Design the shoulder piece that lets a toy robot's arm swing round and lift outward. There are two per robot, 400,000 a year, and one shape should serve both sides.

Take the centre of the arm's pin as datum, with x pointing out of the body. The pin runs across x. It is steel, 1.4 mm in diameter with a knurl 1.5 mm across its crests, and 8.6 mm long, with a head 2 mm across and 0.6 high, and must stay fast in your part. The arm's tongue turns on it. The tongue is 2.1 mm thick, with a radius of 4.7 mm. A 4 × 1 mm O-ring in a groove 0.7 mm deep in one side of it rubs on your part, so that the arm stays where it is lifted, and should be squeezed to 0.8 mm.

Each shell has half of a round seat, 5.8 mm in bore, in a rib from x = −7.5 to −6.1. Your part turns in it about x, without end stops, and must not pull out. A 4 × 1 mm O-ring in that seat supplies the friction, about 12 mN m, and should be squeezed to 0.8 mm. Outside the rib the body leaves a round recess of 9.9 mm.

The two shells close round the seat, so the part can have a neck with a flange and needs no fastener. The neck is 4.2 mm across, which leaves the O-ring its 0.8 mm in the 5.8 mm bore. A 7.2 mm flange behind the rib overlaps the bore by 0.7 mm all round and keeps the arm in.

Outside is a domed cylinder 9.5 mm across, with 0.2 mm of room round it in the recess. Its slot is 2.2 mm wide at the pin and widens outward by 0.6° a side for draft. The 0.1 mm that it leaves beside the tongue gives the tongue's O-ring its 0.8 mm. It leaves two cheeks of about 3.6 mm for the pin.

The pin's hole is 1.39 mm, a press fit for a knurled pin, with a counterbore that sinks the head flush. ABS is injection moulded along this hole, and one slide forms the slot. The part is symmetrical enough to serve left and right.

The part in build123d (millimetres):

```python
"""Knuckle."""

from build123d import *

WALL = 1.4
RIB_DRAFT = 0.6
GAP = 0.1  # for play, and for slight slopes on the turned faces
FAR = 30  # makes cuts reach beyond the part
KNUCKLE_D, KNUCKLE_SLOT, KNUCKLE_BACK, NECK_D, FLANGE_D = 9.5, 2.2, 5.9, 4.2, 7.2
PIN_D = 1.4
PIN_HEAD = 2
PIN_HEAD_H = 0.6
KNURLED = 0.01


def at_x(x):
    """Sketch plane for (y, z)."""
    return Plane.YZ.offset(x)


def bore(start, end, d):
    way = Vector(end) - Vector(start)
    return Solid.make_cylinder(d / 2, way.length, Plane(start, z_dir=way))


def knuckle_slot():
    r = KNUCKLE_D / 2
    with BuildPart() as slot:
        with BuildSketch(at_x(-r - GAP / 2)):
            Rectangle(KNUCKLE_SLOT - GAP, 2 * KNUCKLE_D)
        extrude(amount=FAR, taper=-RIB_DRAFT)
    return slot.part


def knuckle_bores():
    r = KNUCKLE_D / 2
    return [bore((0, -FAR, 0), (0, FAR, 0), PIN_D - KNURLED), bore((0, -FAR, 0), (0, -r + PIN_HEAD_H, 0), PIN_HEAD + GAP / 2), bore((0, FAR, 0), (0, r - 1, 0), PIN_HEAD)]


r, neck = KNUCKLE_D / 2, -KNUCKLE_BACK - WALL - 4 * GAP
with BuildPart() as knuckle:
    with BuildSketch():
        with BuildLine():
            Polyline((0, r), (-KNUCKLE_BACK - GAP / 2, r), (-KNUCKLE_BACK, NECK_D / 2), (neck + GAP / 2, NECK_D / 2), (neck, FLANGE_D / 2), (neck - WALL, FLANGE_D / 2), (neck - WALL - GAP, 0), (r, 0))
            RadiusArc((r, 0), (0, r), -r)
        make_face()
    revolve(axis=Axis.X)
    add(knuckle_slot(), mode=Mode.SUBTRACT)
    add(knuckle_bores(), mode=Mode.SUBTRACT)

result = knuckle.part
```
